A bracket is needed, 100 a year, to hang a disinfectant tank and a router on a robot's tail. Heights are from the floor, distances ahead of the tank cradle's upright front face. The robot's tail plate leans 27 degrees; its M6 threads are at heights 322 (29 ahead) and 492 (115 ahead), 36 mm to each side, and a 34 mm cable grommet sits on the centre line at 352. The body's opening is 152 mm wide, from 288 to 528. The cradle has M5 holes 87 mm to each side at 410 and 500, and brings about 100 N, 70 mm behind its face. The router, 140 mm wide and 0.85 kg, stands from 426 up, with M4 threads in its sides at 512 (33 ahead) and 598 (59.5 ahead). Two M6 aerials stand at 560, 93 ahead and 58 to each side. Spray mist reaches it.

The bracket turns a leaning plate into an upright one, so it needs two triangular side wings joined by a base. All of it can be one laser-cut sheet of 2 mm S235, bent six times and powder coated against the mist.

The base lies on the tail plate with four 6.6 mm holes for the M6 screws, and a 38 mm hole clears the grommet. The wings are 144 mm apart outside, so they pass the 152 mm opening, and 140 inside. That is the router's own width, so as drawn it doesn't fit: two coats of about 0.08 mm leave the space 0.16 mm too narrow, before any error of the bends. Before the part is made, `CARRIER_Y` must go from 72 to 72.5, which gives 141 mm inside and 145 outside, still 3.5 mm clear of the opening on each side. Their rear edges fold outward into flanges for the cradle, with holes for M5 clinch nuts, so that the cradle is screwed on from behind with one tool.

The load is small. About the base's lower edge it makes 100 N × 86 mm = 8.6 N m, only 40 N on the two upper screws. The wings can therefore be cut to a lattice with 6 mm bars. Lugs rise to 606 mm for the router's upper screws, and two tabs fold inward for the aerials.

The part in build123d (millimetres):

```python
"""Carrier. A lattice basket: its base lies on the tail plate, and its two wings reach back to the tank's cradle.
x points forward, y to the left, and z up from the floor; the cradle's front face lies at x = -383."""

import math
from build123d import *

X, Y, Z = Vector(1, 0, 0), Vector(0, 1, 0), Vector(0, 0, 1)
SIDES = (1, -1)  # left, right
DOWN = (Align.CENTER, Align.CENTER, Align.MAX)
ACROSS = Plane.XZ
CLEAR = {3: 3.4, 4: 4.5, 5: 5.5, 6: 6.6, 8: 9, 10: 10.5, 12: 12.3, 22: 22.3}


def sin(angle):
    return math.sin(math.radians(angle))


def cos(angle):
    return math.cos(math.radians(angle))


def way(turn, rise):
    """The direction that is turned from x toward y, and rises from the level."""
    return Vector(cos(turn) * cos(rise), sin(turn) * cos(rise), sin(rise))


def facing(origin, normal, x_dir=None):
    """A place whose z is the normal."""
    normal = Vector(normal)
    x_dir = Vector(x_dir or (X if abs(normal.X) < 0.8 else Y))
    return Plane(origin, x_dir - normal * x_dir.dot(normal), normal).location


def on(facet, x=None, y=None, z=None, inset=0, x_dir=None):
    """The place on a facet that has the two coordinates given."""
    point, normal = Vector(facet[0]), way(*facet[1:])
    known = sum(v * n for v, n in zip((x, y, z), normal) if v is not None)
    origin = [(point.dot(normal) - inset - known) / n if v is None else v for v, n in zip((x, y, z), normal)]
    return facing(origin, normal, x_dir)


def both(*places):
    """All the places on the left, then their twins on the right."""
    twin = lambda v: Vector(v.X, -v.Y, v.Z)
    planes = [Plane(at) for at in places]
    return [*places, *(Plane(twin(p.origin), twin(p.x_dir), twin(p.z_dir)).location for p in planes)]


def rounded(corners):
    """A face through corners (u, v) or (u, v, radius)."""
    with BuildSketch() as face:
        Polygon(*[c[:2] for c in corners], align=None)
        for u, v, radius in (c for c in corners if len(c) > 2):
            fillet(face.vertices().sort_by_distance((u, v, 0))[0], radius)
    return face.sketch


def strip(line, thickness):
    """The section of sheet that is bent along a line, with the metal on its left and an inner radius of one thickness."""
    runs = [Vector(q[0] - p[0], q[1] - p[1]).normalized() for p, q in zip(line, line[1:])]
    near, far = [], []
    for point, a, b in zip(line, [runs[0], *runs], [*runs, runs[-1]]):
        shift, turn = Z.cross(a + b) * (thickness / (1 + a.dot(b))), a.cross(b).Z
        radii = [(thickness,), (2 * thickness,)][:: -1 if turn > 0 else 1] if abs(turn) > 1e-6 else [(), ()]
        near.append((*point, *radii[0]))
        far.append((point[0] + shift.X, point[1] + shift.Y, *radii[1]))
    return rounded(near + far[::-1])


def block(corners, low, high, edge=0, plane=Plane.XY):
    """An outline extruded from low to high, with its upper edge rounded."""
    with BuildPart() as part:
        extrude((plane.offset(low) * rounded(corners)).faces(), high - low, dir=plane.z_dir)
        if edge:
            fillet(part.faces().sort_by(Axis(plane.origin, plane.z_dir))[-1].edges(), edge)
    return part.part


def oblong(length, width, radius, x=0, y=0):
    return [(x + a * length / 2, y + b * width / 2, radius) for a, b in ((1, -1), (1, 1), (-1, 1), (-1, -1))]


def drill(places, diameter, depth):
    """Holes into the piece being built, down each place's z."""
    with Locations(*places):
        Cylinder(diameter / 2, depth, align=DOWN, mode=Mode.SUBTRACT)


HALF_LENGTH = 440
BELT = 180
TAIL_LEAN = 27
TAIL = ((-HALF_LENGTH, 0, BELT), 177, TAIL_LEAN)
GROMMET_D = 28
CLINCH = {4: (5.4, 7.9, 2), 5: (6.4, 8.7, 2), 6: (8.7, 11, 4)}  # thread: hole, body, height
TAIL_PLATE_FACE = (TAIL[0], 180, TAIL_LEAN)
TAIL_PLATE_INSET = 12


def on_tail(z, y=0, out=0):
    """A place on the tail plate's outer face: x up the slope, z outward."""
    return on(TAIL_PLATE_FACE, y=y, z=z, inset=TAIL_PLATE_INSET, x_dir=way(0, 90 - TAIL_LEAN)) * Pos(0, 0, out)


LATTICE_T, CARRIER_Y, CARRIER_Z, CRADLE_X = 2, 72, (296, 518), -383
LATTICE_PITCH, LATTICE_BAR = 40, 6
CARRIER_SCREWS = [on_tail(z, side * 36, LATTICE_T) for z in (322, 492) for side in SIDES]
TAIL_GROMMET = on_tail(352, out=LATTICE_T)
HANDLE = (-338, -309, 606)
ROUTER_SCREWS = both(*(facing((x, CARRIER_Y, z), Y) for x, z in ((-323.5, 598), (-350, 512))))
AERIAL_TAB = (-302, -278)
AERIALS = both(Pos(sum(AERIAL_TAB) / 2, 58, 560))
TANK_Z = 385
CRADLE_SCREWS = both(*(facing((CRADLE_X - LATTICE_T, 87, z), -X) for z in (410, 500)))


def right(shape):
    with BuildPart() as part:
        add(mirror(shape, Plane.XZ, mode=Mode.PRIVATE))
    return part.part


t, bend = LATTICE_T, 2 * LATTICE_T
low, high = (on_tail(z, out=bend).position for z in CARRIER_Z)
back, top, tab = CRADLE_X + bend, CARRIER_Z[1] + t, AERIALS[0].position.Z - bend
wing = [(back, low.Z), (low.X, low.Z), (high.X, high.Z), (AERIAL_TAB[1], top + 16), (AERIAL_TAB[1], tab), (HANDLE[1], tab), (HANDLE[1], HANDLE[2], 5), (HANDLE[0], HANDLE[2], 5), (HANDLE[0], top), (back, top)]
field = [(back + 9, low.Z + 26), (high.X - 19, top - 16), (back + 9, top - 16)]
with BuildSketch() as holes:
    with Locations(*[(back + 24 + (i + j % 2 / 2) * LATTICE_PITCH, top - 30 - j * LATTICE_PITCH / 2) for i in range(-1, 4) for j in range(-1, 10)]):
        Rectangle(*2 * [LATTICE_PITCH / math.sqrt(2) - LATTICE_BAR], rotation=45)
    add(rounded(field), mode=Mode.INTERSECT)
openings = [face for face in holes.faces() if face.area > 50] + rounded(oblong(HANDLE[1] - HANDLE[0] - 12, 62, 4, x=sum(HANDLE[:2]) / 2, y=558)).faces()
openings += rounded(oblong(18, 22, 3, x=AERIAL_TAB[0] + 8, y=top + 13)).faces()
with BuildPart() as half:
    base = Plane(on_tail(CARRIER_Z[0]))
    section_plane = Plane(base.origin, Y, base.x_dir)
    extrude((section_plane * strip([(0, 0), (CARRIER_Y, 0), (CARRIER_Y, bend + 0.5)], t)).faces(), (high - low).length, dir=base.x_dir)
    add(block(wing, -CARRIER_Y, t - CARRIER_Y, plane=ACROSS))
    extrude([ACROSS.offset(-CARRIER_Y) * face for face in openings], t, dir=-Y, mode=Mode.SUBTRACT)
    extrude((Plane.XY.offset(TANK_Z + 8) * strip([(back + 1, CARRIER_Y), (CRADLE_X + t, CARRIER_Y), (CRADLE_X + t, 96)], t)).faces(), top - TANK_Z - 12, dir=Z)
    extrude((Plane.YZ.offset(AERIAL_TAB[0]) * strip([(CARRIER_Y, tab - 1), (CARRIER_Y, tab + bend), (50, tab + bend)], t)).faces(), AERIAL_TAB[1] - AERIAL_TAB[0], dir=X)
with BuildPart() as part:
    add([half.part, right(half.part)])
    add(on_tail(425) * block(oblong(96, 100, 8), -1, t + 1), mode=Mode.SUBTRACT)
    drill([TAIL_GROMMET], GROMMET_D + 10, t)
    drill(CARRIER_SCREWS, CLEAR[6], t)
    drill(ROUTER_SCREWS, CLEAR[4], t)
    drill(AERIALS, CLEAR[6], t)
    drill(CRADLE_SCREWS, CLINCH[5][0], 2 * t)

result = part.part
```
